A cabinet door carries a quarter-turn latch and a key lock side by side, and both need something fixed to turn behind. Coordinates: x from the cabinet's middle, y back from the door's outer face, z from the floor.

The latch axis is at x 38 and the lock at x 90, both at z 393. Each swings an 18 mm wide steel cam whose tip is 35 mm from its axis and points straight up when shut. The cams' front faces run at y = 18. The latch body and its nut fill the space up to z = 407. The nearest fixed surface is a stainless guard in front of a wax tank, with its face at y = 41; it is warm, and solvent vapour is about. Allow for a 100 N tug on the shut door at either cam. 400 cabinets a year, one set each.

A tug on the door pulls a cam forwards, so the keeper must put metal in front of both cams and carry the pull back to the guard at y = 41. I bend a Z-shaped strip from 2 mm stainless 304, the guard's own kind of metal, so the two can be welded.

The front tab's rear face is at y = 15.5, which leaves the cams 2.5 mm. It hangs from z = 436 down to 412: 5 mm above the latch nut's space, and overlapping the cam tips by 16 mm. The step above them is at z = 434, 6 mm over the tips. One piece from x 20 to 108 serves both cams.

A 100 N pull at the tab's lower edge acts about 23 mm below the step. If some 60 mm of width carries it, 2,300 / (60 x 2²/6) = 58 MPa, well below yield. The rear flange stands 26 mm up the guard for the weld.

The model, in OpenSCAD:

```openscad
// Door keeper. Reaches forward from the wax tank's guard.

$fn = 96;

THICK = 2;
DOOR = 17;
LOWER_LATCH = [38, 393];
LOCK = [90, 393];
CAM_PLANE = DOOR + 1;
DOOR_CAM_REACH = 35;
TANK_Y = 194;
GUARD_Y = -153;

tab = CAM_PLANE - 2.5;
wall = TANK_Y + GUARD_Y;
z = LOWER_LATCH[1] + DOOR_CAM_REACH + 6;

// Points of a quarter arc about c, from angle a to angle b.
function arc(c, r, a, b, n = $fn / 4) =
    [for (i = [0 : n]) let (w = a + (b - a) * i / n) c + r * [cos(w), sin(w)]];

// The folded sheet seen from the side, y across and z up.
module profile(t) {
    lower_bend = [tab + t, z - t];
    upper_bend = [wall - 2 * t, z + 2 * t];
    polygon(concat(
        [[tab, z - 22]],
        arc(lower_bend, t, 180, 90),
        arc(upper_bend, 2 * t, -90, 0),
        [[wall, z + 26], [wall - t, z + 26]],
        arc(upper_bend, t, 0, -90),
        arc(lower_bend, 2 * t, 90, 180),
        [[tab - t, z - 22]]
    ));
}

module door_keeper() {
    start = LOWER_LATCH[0] - 18;
    end = LOCK[0] + 18;
    translate([start, 0, 0])
        rotate([90, 0, 90])
            linear_extrude(height = end - start)
                profile(THICK);
}

door_keeper();
```
